Floor and left wall of an electrics enclosure on a robot's carriage. x across, y back, z from the floor's underside.

- Post 60 × 160 welded below at (−253, 0). A ram slides 10 mm below the floor at x ±100.
- A motor enters at x > −135, y < 76; its bay's walls stand on the floor along those lines.
- Hood inside: x −303 to 83, y −326 to 528; roof falls from z 190 at y 395 to z 55 at y 525. Right-hand vents reach down to z 6, until y 244. M4, z 22: left y −260, 120, 470; right y 440, 495.
- Controller, 9.5 kg: M4 (−80, 99/371). Resistor: M4 (−180, −126/66). Board: 4.2 mm holes, 88 × 148 about (−200, −225). Earth stud: 6.5 mm (−160, 430).
- 120 mm fan, left wall, y 0, z 100; M4 at ±52.5.
- Cable grommets, 50 mm: (−255, −112/215/300).
- Stops: 5.3 m/s². 100 yearly.

The floor, the fan's wall and a lip for the hood's screws come from one laser-cut sheet with two bends. It is S235, which welds readily to the post. At 4 mm it gives M4 screws 5.7 turns of thread, so nothing needs nuts above the ram.

The left wall is 180 mm high, since the fan reaches z 160, and it stiffens the floor along its full 850 mm. Its rear top corner is cut off at 45°, 130 mm each way, to stay under the sloping roof. The fan blows through a 114 mm hole.

The floor is cut away where the motor comes in. On the right, a 34 mm lip takes the hood's two screws. It starts only at y 280, behind the vents, where it can't cover them. Between y 76 and 280 the floor also stops 10 mm short of the hood, so air can reach the low vents.

CAD program (OpenSCAD, mm):

```openscad
// Chassis.

$fn = 96;
eps = 0.01;

STUD_HOLE = 6.5;
HOOD_X = [-303, 83];
NEST_X = -135;
NEST_Y = 76;
CHASSIS_T = 4;
CHASSIS_Y = [-325, 525];
CHASSIS_WALL_H = 180;
// the lip begins behind the vents
LIP_FROM = 280;
LIP_H = 34;
LIP_RELIEF = 10;
HOOD_SCREWS_LEFT = pairs([-260, 120, 470], [22]);
HOOD_SCREWS_RIGHT = pairs([440, 495], [22]);
FAN_AT = [0, 100];
FAN_W = 120;
FAN_SCREWS = pairs(pm(52.5), pm(52.5));
FLOOR_GROMMETS = [[-255, 215], [-255, 300], [-255, -112]];
FLOOR_HOLE = 50;
CONTROLLER_AT = [-80, 235];
RESISTOR_AT = [-180, -30];
IO_BOARD_AT = [-200, -225];
CHASSIS_EARTH = [-160, 430];
BOARD_HOLES = pairs(pm(74), pm(44));
// width, length and height of each unit that stands on two feet
DRIVE_CONTROLLER = [240, 260, 185];
BRAKING_RESISTOR = [70, 180, 65];

IO_BOARD_HOLES = around(IO_BOARD_AT, across(BOARD_HOLES));

left = HOOD_X[0];
right = HOOD_X[1];
front = CHASSIS_Y[0];
back = CHASSIS_Y[1];
t = CHASSIS_T;

function pm(half) = [-half, half];
function pairs(xs, ys) = [for (x = xs, y = ys) [x, y]];
function around(centre, pattern) = [for (p = pattern) centre + p];
function across(pattern) = [for (p = pattern) [p[1], p[0]]];

// The two fixing holes of an electric or pneumatic unit.
function feet(size, centre) = around(centre, pairs([0], pm(size[1] / 2 + 6)));

function arc(centre, r, from, to, steps = 24) =
    [for (i = [0:steps])
        let (a = from + (to - from) * i / steps)
        centre + r * [cos(a), sin(a)]];

// Holes through the floor, at points in x, y.
module drill_floor(places, d) {
    for (p = places)
        translate([p[0], p[1], -eps])
            cylinder(d = d, h = t + 2 * eps);
}

// Holes through the wall whose low side is at x, at points in y, z.
module drill_wall(places, x, d) {
    for (p = places)
        translate([x - eps, p[0], p[1]])
            rotate([0, 90, 0])
                cylinder(d = d, h = t + 2 * eps);
}

// The section of the bent sheet, drawn in x, z.
module folded() {
    bend_left = [left + 2 * t, 2 * t];
    bend_right = [right - 2 * t, 2 * t];
    polygon(concat(
        [[left, CHASSIS_WALL_H]],
        arc(bend_left, 2 * t, 180, 270),
        arc(bend_right, 2 * t, 270, 360),
        [[right, LIP_H], [right - t, LIP_H]],
        arc(bend_right, t, 360, 270),
        arc(bend_left, t, 270, 180),
        [[left + t, CHASSIS_WALL_H]]
    ));
}

module nest_cut() {
    translate([0, 0, -eps])
        linear_extrude(LIP_H + 2 * eps)
            polygon([
                [NEST_X, front - eps],
                [right + eps, front - eps],
                [right + eps, LIP_FROM],
                [right - LIP_RELIEF, LIP_FROM],
                [right - LIP_RELIEF, NEST_Y],
                [NEST_X, NEST_Y]
            ]);
}

// The sloping back corner of the left wall.
module wall_corner_cut() {
    translate([left - eps, 0, 0])
        rotate([90, 0, 90])
            linear_extrude(t + 2 * eps)
                polygon([
                    [back + eps, 50 - eps],
                    [back + eps, CHASSIS_WALL_H + eps],
                    [back - CHASSIS_WALL_H + 50 - eps, CHASSIS_WALL_H + eps]
                ]);
}

module chassis() {
    difference() {
        translate([0, back, 0])
            rotate([90, 0, 0])
                linear_extrude(back - front)
                    folded();
        nest_cut();
        wall_corner_cut();
        drill_wall([FAN_AT], left, FAN_W - 6);
        drill_floor(FLOOR_GROMMETS, FLOOR_HOLE);
        drill_floor(IO_BOARD_HOLES, 4.2);
        drill_floor([CHASSIS_EARTH], STUD_HOLE);

        // Threads, drawn at their major diameter.
        drill_floor(feet(DRIVE_CONTROLLER, CONTROLLER_AT), 4);
        drill_floor(feet(BRAKING_RESISTOR, RESISTOR_AT), 4);
        drill_wall(around(FAN_AT, FAN_SCREWS), left, 4);
        drill_wall(HOOD_SCREWS_LEFT, left, 4);
        drill_wall(HOOD_SCREWS_RIGHT, right - t, 4);
    }
}

chassis();
```
